The piston pin of a racing single rocks in the top of its connecting rod, about 16° each way, up to 9,000 times a minute. Design the bearing between them.

From the rod's middle plane: the steel eye is 26 mm wide, bored 24.000 to 24.009 mm. The piston's bosses start 16.5 mm each side, and the rod can wander 0.3 mm sideways. The hardened pin measures 19.995 to 20.000 mm and should have 0.015 to 0.030 mm of play once everything is fitted.

Firing presses with 15.3 kN, and inertia pulls with 11 kN. Lubrication is by splash only, through two 2.5 mm holes in the eye, 7 mm each side of the middle. The bearing must not turn or creep in the eye between -20 and 150 °C.

Rocking under splash oil never builds a steady film, so I want a metal that forgives contact: phosphor bronze. Over the eye's width the firing load is 15,300 / (20 x 26) = 29 MPa.

The bush is 31 mm long. It stands out 2.5 mm each side of the eye and still stays 0.7 mm from the piston's bosses with the rod hard over. The outside is 24.037 to 24.050 mm, so it presses in with 0.028 to 0.050 mm of interference, and the 2 mm wall is stout enough for that. Bronze grows more than steel, so heat tightens the grip.

It is turned from tube and tin-flashed. Pressing closes the bore, so that is finished in the rod, to 20.02 mm within 0.0045, giving 0.016 to 0.030 mm of play. The two oil holes are drilled in place too, through the eye's own, so they always line up.

The model, in FreeCAD:

```python
"""Small-end bush."""

import FreeCAD as App
import Part
from FreeCAD import Vector

EDGE = 0.4
SPLASH_D = 2.5
SPLASH_AT = 7
BUSH_D, BUSH_L, BUSH_FIT = 24, 31, 0.05  # interference
PISTON_PIN_D = 20
SMALL_END_PLAY = 0.02  # the bush is fine-bored to it in the rod
BUSH_BORE = PISTON_PIN_D + SMALL_END_PLAY


def rims(shape, radius):
    return [
        e
        for e in shape.Edges
        if isinstance(e.Curve, Part.Circle) and abs(e.Curve.Radius - radius) < 1e-6
    ]


base = Vector(0, 0, -BUSH_L / 2)
bush = Part.makeCylinder((BUSH_D + BUSH_FIT) / 2, BUSH_L, base).cut(
    Part.makeCylinder(BUSH_BORE / 2, BUSH_L, base)
)
bush = bush.makeChamfer(EDGE, rims(bush, (BUSH_D + BUSH_FIT) / 2))
bush = bush.makeChamfer(EDGE / 2, rims(bush, BUSH_BORE / 2))

splash_holes = [
    Part.makeCylinder(SPLASH_D / 2, BUSH_D, Vector(0, 0, z), Vector(1, 0, 0))
    for z in (-SPLASH_AT, SPLASH_AT)
]

result = bush.cut(splash_holes)
Part.show(result)
```
